A small robot's microphone listens through a 2 mm port in the side of its head, at y 4.4, z −3.1. An ear has to cover that port from the side without muffling it. (Origin at the head's centre; x outward, y rearward, z up, mm.)

Requirements:
- Sits on the rear head shell, whose skin is at x 24.4 at the seam (y 0) and curves in to about x 21.5 at y 13.
- The shell has two notches at the seam, at z 6 and z −9.4, each 1.4 high and 1.3 deep.
- The front head shell closes against the seam afterwards. Its inner wall is at about x 22.0 and 21.1 at those two heights.
- Stays within x 32.
- Withstands a 70 N outward pull by a hand.
- Goes on from the side; 100,000 a year, one per robot.

Sound has to get in, so the ear is a hood with its mouth open to the front. It is about 17.5 mm high, 13 mm deep and reaches x 28.5. The port lies inside it, hidden from the side.

It is injection moulded in ABS with a 1.3 mm wall, using two plates and one slide. The rear edge is cut to the head's skin with a 0.05 mm bond line.

Roughly 30 mm of that edge, 1.3 mm thick, gives about 40 mm² of bond, so 70 N averages near 2 MPa. Peeling will raise that locally, so the bond has a backup. Two tabs, 1.2 mm square, pass through the shell's notches, and each ends in a toe that reaches 1.2 mm forward of the seam. Once the front shell is closed, the toes are hooked behind its wall and catch an ear that has worked loose.

They do not hold the full pull. Half of it, 35 N at the middle of a toe, acts 1.2 mm off the centre line of its tab and puts 42 N·mm on the tab's section modulus of 0.288 mm³: about 146 MPa, and the straight pull adds 24, where ABS yields near 40. The two tabs together hold 16 N at best, so the 70 N rests on the bond. Solvent-weld the whole edge, and pull the first bonded ears to 70 N at the mouth's rim, where peeling is worst.

The lower tab is longer than the upper one. At the same length it would end at x 23.4, while the ear's cut edge there runs from x 23.6 at the tab's top to 23.2 at its bottom, so only about half its section would meet the ear, at most 0.2 mm deep. It therefore runs out to x 24.8, which takes its top about 0.4 mm into the ear's wall and keeps its bottom just inside the outer skin. Both tabs are joined over their full section.

The model, in build123d:

```python
"""Left ear."""

import functools
import math
from build123d import *

SKIN_DRAFT = 2
BOND = 0.05
HEAD_HALF, HEAD_UP, HEAD_DOWN, HEAD_FULL = 24.4, 24, 20.5, (2.5, 2.8)
BACK = (29.5, 2.0, 2.4, 2.0, (2.3, 2.3))
EAR_X, EAR_Z, EAR_HALF, EAR_UP, EAR_DEPTH, EAR_WALL, EAR_FULL = 22, -1.8, 6.5, 8.9, 13, 1.3, 2.3
EAR_TABS = ((6, 21.8, 24.5), (-9.4, 20.7, 24.8))  # height of each tab, where its toe lies behind the front shell, and where its root ends in the ear's wall
TAB_W, TOE = 1.2, 1.2


def tan(degrees):
    return math.tan(math.radians(degrees))


def oval(half, up, down, full, at=(0, 0), count=32):
    """Points round a full ellipse, from its lowest. full: 2 is an ellipse, 3 nearly a rounded square; above and below."""
    points = []
    for k in range(count):
        x, z = math.sin(2 * math.pi * k / count), -math.cos(2 * math.pi * k / count)
        reach = (abs(x) ** full[z < 0] + abs(z) ** full[z < 0]) ** (-1 / full[z < 0])
        points.append((at[0] + half * reach * x, at[1] + (up if z > 0 else down) * reach * z))
    return points


def section(points, y):
    """The smooth face through those points, across Y at y."""
    return Face(Wire([Edge.make_spline([(x, y, z) for x, z in points], periodic=True, parameters=list(range(len(points) + 1)))]))


def stations(full):
    """Even steps along a dome of that fullness, as parts of its depth."""
    angles = [math.radians(a) for a in range(0, 85, 7)]
    return [math.sin(a) * (math.sin(a) ** full + math.cos(a) ** full) ** (-1 / full) for a in angles]


def dome(points, apex, depth, full=2.0):
    """A loft that closes the outline at y = 0 over its apex."""
    rows = [(depth * t, (1 - t**full) ** (1 / full) * (1 - t * tan(SKIN_DRAFT))) for t in stations(full)]
    return Solid.make_loft([section([(apex[0] + (x - apex[0]) * s, apex[1] + (z - apex[1]) * s) for x, z in points], y).outer_wire() for y, s in rows])


def block(x0, x1, y0, y1, z0, z1):
    return Solid.make_box(abs(x1 - x0), abs(y1 - y0), abs(z1 - z0), Plane((min(x0, x1), min(y0, y1), min(z0, z1))))


@functools.cache
def head(half, inset=0):
    """One half of the head (here the rear, BACK), inset under its skin."""
    depth, side, top, chin, last = half
    depth -= inset if depth > 0 else -inset
    wires = []
    for t in stations(side):
        lean = inset + abs(depth) * t * tan(SKIN_DRAFT)
        sizes = [(r - lean) * (1 - t**n) ** (1 / n) for r, n in ((HEAD_HALF, side), (HEAD_UP, top), (HEAD_DOWN, chin))]
        wires.append(section(oval(*sizes, [a + (b - a) * t * t for a, b in zip(HEAD_FULL, last)]), depth * t).outer_wire())
    return Solid.make_loft(wires)


def ear_dome(inset=0):
    return dome(oval(EAR_HALF - inset, EAR_UP - inset, EAR_UP - inset, (EAR_FULL, EAR_FULL), (EAR_X, EAR_Z)), (EAR_X, EAR_Z), EAR_DEPTH - inset, 2.5)


def ear_tabs():
    """Each passes through a notch of the rear shell and hooks behind the front shell."""
    tabs = []
    for z, toe, root in EAR_TABS:
        low, high = z - TAB_W / 2, z + TAB_W / 2
        tabs.append(block(toe - TOE, root, 0, TAB_W, low, high) + block(toe - TOE, toe, -TOE, 0, low, high))
    return tabs


@functools.cache
def make_left_ear():
    with BuildPart() as ear:
        add(ear_dome())
        add(ear_dome(EAR_WALL), mode=Mode.SUBTRACT)
        add(head(BACK, -BOND), mode=Mode.SUBTRACT)
        add(ear_tabs())
    return ear.part


result = make_left_ear()
```
